- Job: keep liquid that leaks through the deck of a lab robot off the mains terminals below it.
- Datum: centre of the mains inlet, on the inner face of a 1.2 mm painted steel side wall.
- The inlet's body is 47.1 wide and 27.1 high and reaches 21.3 mm inward. Allow 30 mm more for connectors and wires, which leave downward and inward.
- Room: the deck's underside is 30 mm above the datum. A nut stands 32 mm to one side, another socket 34 mm to the other.
- The wall is earthed, and this part must be too. It is never removed.
- Load: none but its own weight. Spills are water and 70% ethanol.
- 300 a year.

A spill comes from above, so I need a roof with two sides and nothing underneath. One strip of 1.5 mm DC01 steel, laser cut and bent twice, does it. Steel welds straight to the tub's wall: the seam stops liquid running down behind the roof and earths it as well.

The channel is 60 mm wide outside and 57 inside, which leaves 5 mm beside the inlet's body. Its top lies 22 mm above the centre, 7 mm clear of the body and 8 mm under the deck. It reaches 55 mm inward, past the 51 mm that body and connectors need. The sides end 10 mm below the centre, so that wires leave freely and water drips off clear of the tags. It is powder coated together with the tub.

CAD program (build123d, mm):

```python
"""Inlet roof."""

from build123d import *

SKIN = 1.5
UP = (0, 0, 1)
RIGHT = (1, 0, 0)
BACK = (0, 1, 0)


def layer(sketch, axis, a, b, mode=Mode.ADD):
    """Extrudes a sketch from a to b along x (drawn in y, z), y (drawn in x, z) or z."""
    plane, way = {"x": (Plane.YZ.offset(a), RIGHT), "y": (Plane.XZ.offset(-a), BACK), "z": (Plane.XY.offset(a), UP)}[axis]
    extrude(plane * sketch, b - a, dir=way, mode=mode)


def fold(path, t, axis, a, b, radii=None):
    """Bent sheet: the metal lies left of a right-angled path; inside radii are one thickness unless given."""
    points = [Vector(p) for p in path]
    ways = [(q - p).normalized() for p, q in zip(points, points[1:])]
    normals = [Vector()] + [Vector(-w.Y, w.X) * t for w in ways] + [Vector()]
    other = [p + m + n for p, m, n in zip(points, normals, normals[1:])]
    bends = [(r, u.cross(v).Z > 0) for r, u, v in zip(radii or [t] * len(ways), ways, ways[1:])]
    with BuildSketch() as section:
        Polygon(*points, *other[::-1], align=None)
        for corners, outside in ((points, True), (other, False)):
            for corner, (r, left) in zip(corners[1:], bends):
                fillet(section.vertices().sort_by_distance(corner)[0], r + t * (left == outside))
    layer(section.sketch, axis, a, b)


with BuildPart() as p:
    fold([(30, -10), (30, 22), (-30, 22), (-30, -10)], SKIN, "x", 0, 55)

result = p.part
```
